The outer half of our handling arm hangs on an elbow pin. Two horizontal members, one above the other, join the pin's knuckles to an upright post; this is that member, and both should be the same.

- Each knuckle ends 35 mm from the elbow's axis, in a face 50 mm wide and 40 mm high.
- The post's near face is 315 mm from the axis and 50 mm wide.
- The two members' centres are 242 mm apart in height.
- The inner arm folds in between them, so neither may reach past its knuckle toward the other.

The boom and its load tilt the post with 1,150 N m. Their weight adds about 0.7 kN of shear over the pair. Welded at both ends and painted. Six hundred a year.

Tilt turns into a pull in one rail and a push in the other: 1,150 / 0.242 = 4.75 kN. That is little for steel, so the joints shape the part more than the stress does.

Rectangular tube of 50 × 40 mm matches the knuckle's face. Its outer surfaces run flush with the knuckle, and nothing stands into the space where the arm folds. With a 4 mm wall the section is about 615 mm², which gives 8 MPa from the tilt. Being closed, the tube also resists twist when someone pushes the boom sideways.

The length is 315 - 35 = 280 mm, sawn square at both ends, so either rail fits either place and either way round. S235 is enough and welds readily. A 4 mm hole in the middle of one wall vents the tube while it is welded shut.

The part in build123d (millimetres):

```python
"""Head rail, along X. x = 0 is the knuckle's end face, 35 mm from the elbow's axis; z = 0 is the rail's mid-height, and the vent is in its underside."""

import math
from build123d import *

VENT = 4  # lets the hot air out of a tube that is welded shut
FRAME_W, RAIL_H = 50, 40
RAIL_WALL = 4
KNUCKLE_X = 35
POST_X = 315
RAIL_L = POST_X - KNUCKLE_X
DOWN = (Align.CENTER, Align.CENTER, Align.MAX)


def sin(degrees):
    return math.sin(math.radians(degrees))


def cos(degrees):
    return math.cos(math.radians(degrees))


def box_section(w, h, wall, x=0):
    """Cold-formed hollow section across X; its corners are twice the wall."""
    with BuildSketch(Plane.YZ.offset(x)) as section:
        RectangleRounded(w, h, 2 * wall)
        RectangleRounded(w - 2 * wall, h - 2 * wall, wall, mode=Mode.SUBTRACT)
    return section.sketch


def saw_cut(x, bevel):
    """The plane of a slanted cut through a bar along X."""
    return Plane(origin=(x, 0, 0), x_dir=(0, 1, 0), z_dir=(cos(bevel), 0, -sin(bevel)))


def frame_tube(w, h, wall, length, start=0, end=0):
    """A vented length of tube along X, its ends sawn at these bevels."""
    with BuildPart() as tube:
        extrude(box_section(w, h, wall, -h), amount=length + 2 * h)
        split(bisect_by=saw_cut(0, start), keep=Keep.TOP)
        split(bisect_by=saw_cut(length, end), keep=Keep.BOTTOM)
        with Locations((length / 2, 0, 0)):
            Cylinder(VENT / 2, h, align=DOWN, mode=Mode.SUBTRACT)
    return tube.part


HEAD_RAIL_TUBE = dict(w=FRAME_W, h=RAIL_H, wall=RAIL_WALL, length=RAIL_L)

result = frame_tube(**HEAD_RAIL_TUBE)
```
